Children hang from or sit on this bar, which is slung between two ropes on a garden play set.

- Datum: the bar's middle. The ropes pass through it from top to bottom, 204 mm to either side.
- Each rope is 10 mm thick and runs in a nylon bush of 16 mm outside diameter and 40 mm length. The bush is pressed in from below, and its 24 mm flange rests on a knot in the rope.
- The neighbouring swings leave room for a length of 500 mm.
- A 50 kg child who swings to 60 degrees loads it with 1,000 N.
- No open or sharp end may face a child.
- Weather: rain, sun and frost. Output: 2,000 a year.

The bar is a beam between two ropes 408 apart, and 1,000 N in the middle gives 102 N·m. Steel tube of 38 x 1.5 has a modulus of 1,510 mm³, so it sees 68 MPa, well below the 235 at which it yields.

The 38 diameter also suits the bushes: at 40 long they pass through both walls, and the rope never touches a steel edge. The cross holes are 16, nearly half the tube's width. They do little harm there, since bending falls to almost nothing at the ropes.

At 480 long, the bar runs 36 past each rope and leaves steel beyond the holes. The shop saws it, drills it across, deburrs it and powder coats it. The square-cut ends take bought domed plugs.

The model, in CadQuery:

```python
"""Trapeze bar."""

import math
import cadquery as cq


def tan(angle): return math.tan(math.radians(angle))


def pair(half, middle=0): return middle - half, middle + half


BROAD = 134
BEAM_TOP = 2070
HANGER_SPAN = 450
HANGER_DROP = 28
PIVOT_Z = BEAM_TOP - BROAD - HANGER_DROP
HOOK_H = 62
HOOK_D = 7
ROPE_LEAN = 1.6
ROPE_Z = PIVOT_Z - HOOK_H + (HOOK_D + 10) / 2
BAR_Z = 1100
BAR_L = 480
BAR_D = 38
BAR_WALL = 1.5
BAR_HOLE = 16


def rope_y(z): return HANGER_SPAN / 2 - (ROPE_Z - z) * tan(ROPE_LEAN)


bar = (
    cq.Workplane("XZ")
    .circle(BAR_D / 2)
    .circle(BAR_D / 2 - BAR_WALL)
    .extrude(BAR_L / 2, both=True)
    .copyWorkplane(cq.Workplane("XY", origin=(0, 0, BAR_D)))
    .pushPoints([(0, y) for y in pair(rope_y(BAR_Z))])
    .hole(BAR_HOLE)
)

result = bar
```
